A toy robot carries a decorative wrench across its back, held by a pair of these, 10.5 mm apart; that makes 20,000 a year. The datum is the rear edge of the robot's roof at its top face, y forward, z up. The roof is 2.5 mm thick and has a notch for each piece, 2.3 mm wide and 3.5 mm deep from that edge. The wrench is a 2.5 mm plate whose front face stands at y = -4.5; for each piece it has a slot 2.65 mm wide and 6.4 mm high, centred at z = 18, with 0.8 mm corner radii. The rocking head's back is at y = 4.5 from z = 14 upward, the neck begins at y = 14, and leads pass below z = -6.2. A child may lift the 163 g robot by the wrench, which puts 0.8 N on each piece.

With only 0.8 N to carry, the piece can hold by friction and needs no screw. It is laser-cut 2.5 mm plywood, printed on one face.

It slides on from behind and straddles the roof. Its own slot, 2.65 mm high, ends at y = 3.5, where it meets the floor of the roof's notch. The notch is 0.2 mm narrower than the ply and pinches it. The lip above the roof runs on to y = 8 and the one below to y = 6, so the bracket can't tip backwards.

The upright is 6.7 mm deep and stops at y = 2.2, which leaves 2.3 mm to the rocking head. At z = 18 a tab 6 mm high stands 2.5 mm out to the rear, flush with the wrench's back. Its tip is rounded to 0.6 mm as a lead-in. Its long edges stay square, so they bite into the 0.8 mm corners of the wrench's slot and hold the wrench.

The model, in FreeCAD:

```python
"""Wrench bracket. The brief's datum lies at (-29, 59) in the sketch, whose x runs forward and y up."""

import FreeCAD as App
import Part
from FreeCAD import Vector

T = 2.5  # laser ply
SLOT = T + 0.15  # a slot's width across the ply, whose thickness varies by 6 %
TAB_R = 0.6  # lead-in on the corners of tabs and the mouths of notches
ROOF_Z = 56.5
TOP_Z = ROOF_Z + T
CORNER = 2
BRACKET_REAR, BRACKET_TOP, BRACKET_BOTTOM = -33.5, 84, 53
BRACKET_POST, BRACKET_TOE, BRACKET_FOOT_Z = -26.8, -21, 64.5
BRACKET_LAP = -25.5  # where the slots of bracket and top plate meet
WRENCH_Z = 77
WRENCH_TAB = 6


def fillet(shape, radius, *points):
    """Round the upright edges that stand on the points."""
    edges = [e for e in shape.Edges
             if any(e.CenterOfMass.distanceToPoint(Vector(x, y, T / 2)) < 1e-4 for x, y in points)]
    return shape.makeFillet(radius, edges)


outline = [
    (BRACKET_REAR, BRACKET_BOTTOM),
    (BRACKET_TOE - CORNER, BRACKET_BOTTOM),
    (BRACKET_TOE - CORNER, TOP_Z - SLOT),
    (BRACKET_LAP, TOP_Z - SLOT),
    (BRACKET_LAP, TOP_Z),
    (BRACKET_TOE, TOP_Z),
    (BRACKET_TOE, BRACKET_FOOT_Z),
    (BRACKET_POST - 0.7, BRACKET_FOOT_Z + 1),
    (BRACKET_POST, WRENCH_Z),
    (BRACKET_POST, BRACKET_TOP),
    (BRACKET_REAR, BRACKET_TOP),
    (BRACKET_REAR, WRENCH_Z + WRENCH_TAB / 2),
    (BRACKET_REAR - T, WRENCH_Z + WRENCH_TAB / 2),
    (BRACKET_REAR - T, WRENCH_Z - WRENCH_TAB / 2),
    (BRACKET_REAR, WRENCH_Z - WRENCH_TAB / 2),
]
wire = Part.makePolygon([Vector(x, y, 0) for x, y in outline + outline[:1]])
bracket = Part.Face(wire).extrude(Vector(0, 0, T))

bracket = fillet(bracket, 3.5, (BRACKET_POST - 0.7, BRACKET_FOOT_Z + 1))
bracket = fillet(bracket, CORNER, (BRACKET_TOE, BRACKET_FOOT_Z), (BRACKET_POST, BRACKET_TOP))
bracket = fillet(bracket, 1.2, (BRACKET_REAR, BRACKET_BOTTOM), (BRACKET_TOE - CORNER, BRACKET_BOTTOM))
bracket = fillet(bracket, TAB_R,
                 (BRACKET_TOE - CORNER, TOP_Z - SLOT), (BRACKET_TOE, TOP_Z),
                 (BRACKET_REAR - T, WRENCH_Z - WRENCH_TAB / 2), (BRACKET_REAR - T, WRENCH_Z + WRENCH_TAB / 2))

result = bracket
Part.show(result)
```
